- Leads refrigerant gas from an oil separator to a valve that opens at 21 bar and spills into an expansion tank.
- Start: a level socket for 7.94 mm tube on the separator's side. The tube seats level with the shell's outer surface, and the socket covers its first 10 mm.
- End: the valve's inlet, facing straight down, also for 7.94 mm tube. The seat is 31.3 mm out from the start and 41.3 mm above it; the socket is 6 mm deep.
- The valve's orifice is 4 mm, and the line should not throttle it.
- The valve weighs 0.19 kg, and its bonnet reaches 56 mm outward from its inlet's axis. It has no bracket, only this line and its outlet line.
- Pressure up to 31 bar. R508B with some oil inside, warm air outside.
- 150 a year.

Both sockets point at one corner, so a single right-angle bend joins them. The room for it is short: a radius above 21.3 mm would start the curve inside the separator's socket, where the tube must be straight for brazing. I bend it at 16 mm, which leaves 5.3 mm of straight tube outside that socket and 19.3 mm below the valve's.

Soft copper refrigeration tube bends this tightly and takes silver braze at both ends. With a 0.8 mm wall its bore is 6.3 mm, well over the valve's 4 mm orifice.

On the outside of the bend the wall thins to about 0.8 x 16 / 20 = 0.64 mm. At 31 bar that gives 3.1 x 7.94 / (2 x 0.64) = 19 MPa, which copper softened by brazing still bears.

The short legs also hold the valve. Even if its 1.9 N hung at the bonnet's far end, 77 mm from the separator's socket, and this line carried it alone, bending would be 1.9 x 77 / 29 mm³ = 5 MPa.

The model, in OpenSCAD:

```openscad
// Dump line.

$fn = 96;

TUBE = 25.4;
FRAME_L = 711;
END_X = FRAME_L / 2;
IN_X = END_X - TUBE;
CROSS_X = IN_X - TUBE / 2;
CROSS_Z = [365, 642];
SHELF_TOP = CROSS_Z[0] + TUBE / 2;
SEPARATOR_D = 101.6;
LUG_REACH = 16.5;
SEPARATOR_AT = [CROSS_X - LUG_REACH - SEPARATOR_D / 2, 168, SHELF_TOP];  // where its foot stands
SEPARATOR_HEAD = 30;
VESSEL_FOOT_H = 18;
DUMP_H = 184;
SEPARATOR_SEAM = SEPARATOR_AT + [0, 0, VESSEL_FOOT_H + SEPARATOR_HEAD];
DUMP_VALVE = [168, SEPARATOR_AT[1], 670];
VALVE_SEAT = 19;
GAS_TUBE = [7.94, 0.8, 16];  // diameter, wall, bend radius
DUMP_FROM = SEPARATOR_SEAM + [-SEPARATOR_D / 2, 0, DUMP_H];

d = GAS_TUBE[0];
wall = GAS_TUBE[1];
radius = GAS_TUBE[2];
run = DUMP_FROM[0] - DUMP_VALVE[0];
rise = DUMP_VALVE[2] - VALVE_SEAT - DUMP_FROM[2];
eps = 0.01;

// A round rod from the origin along -x, then up; "over" lengthens both ends.
module swept(d, over = 0) {
    translate([over, 0, 0])
        rotate([0, -90, 0])
            cylinder(d = d, h = run - radius + over + eps);

    translate([radius - run, 0, radius])
        rotate([90, 0, 0])
            rotate(180)
                rotate_extrude(angle = 90)
                    translate([radius, 0])
                        circle(d = d);

    translate([-run, 0, radius - eps])
        cylinder(d = d, h = rise - radius + over + eps);
}

difference() {
    swept(d);
    swept(d - 2 * wall, over = 1);
}
```
